On top of a drone's 6 mm mast rod sits a satellite receiver with a compass inside, a 28 g puck 52 mm across with a flat underside, stuck down with foam tape. The piece between them must keep the puck square to the rod without disturbing the compass, and leave free a 3 mm lead that comes out of the underside 21 mm from the centre. It works outdoors, landings load it with about 3 N, and 240 are needed each year.

The compass rules out steel, and rod and puck are both round, so the piece is turned from 6061 bar and anodised.

The top is a flat table 36 mm across and 2 mm thick at the rim. The lead's inner side is 19.5 mm from the centre, so it passes the rim with 1.5 mm to spare. That still leaves about 1,000 mm² for the tape, ample for 3 N.

Below the table is an 11 mm neck with a 6.1 mm bore, 10 mm deep. The rod is bonded in with 0.05 mm all round. The depth, more than one and a half times the rod's diameter, is what keeps the table square. The neck's wall is 2.45 mm.

A short cone, 3 mm high, joins neck and table, so the thin rim is backed by metal toward the middle. Overall height is 14 mm, which leaves 4 mm of solid metal above the rod's end. A small chamfer finishes the lower edge.

The part in FreeCAD (millimetres):

```python
"""Mast cup."""

import FreeCAD as App
import Part
from FreeCAD import Vector

MAST_D = 6
FOOT_NECK = 11
MAST_SEAT = MAST_D + 0.1
CUP_D = 36
CUP_T = 2
CUP_H = 14
CUP_BORE = 10


def turned(profile):
    """A round piece from its half section (radius, z)."""
    points = [Vector(r, 0, z) for r, z in profile]
    half = Part.Face(Part.makePolygon(points + points[:1]))
    return half.revolve(Vector(0, 0, 0), Vector(0, 0, 1), 360)


def cup_profile():
    return [(0, 0), (FOOT_NECK / 2 - 1, 0), (FOOT_NECK / 2, 1), (FOOT_NECK / 2, CUP_H - CUP_T - 3), (CUP_D / 2, CUP_H - CUP_T), (CUP_D / 2, CUP_H), (0, CUP_H)]


cup = turned(cup_profile())
cup = cup.cut(Part.makeCylinder(MAST_SEAT / 2, CUP_BORE))

result = cup
Part.show(result)
```
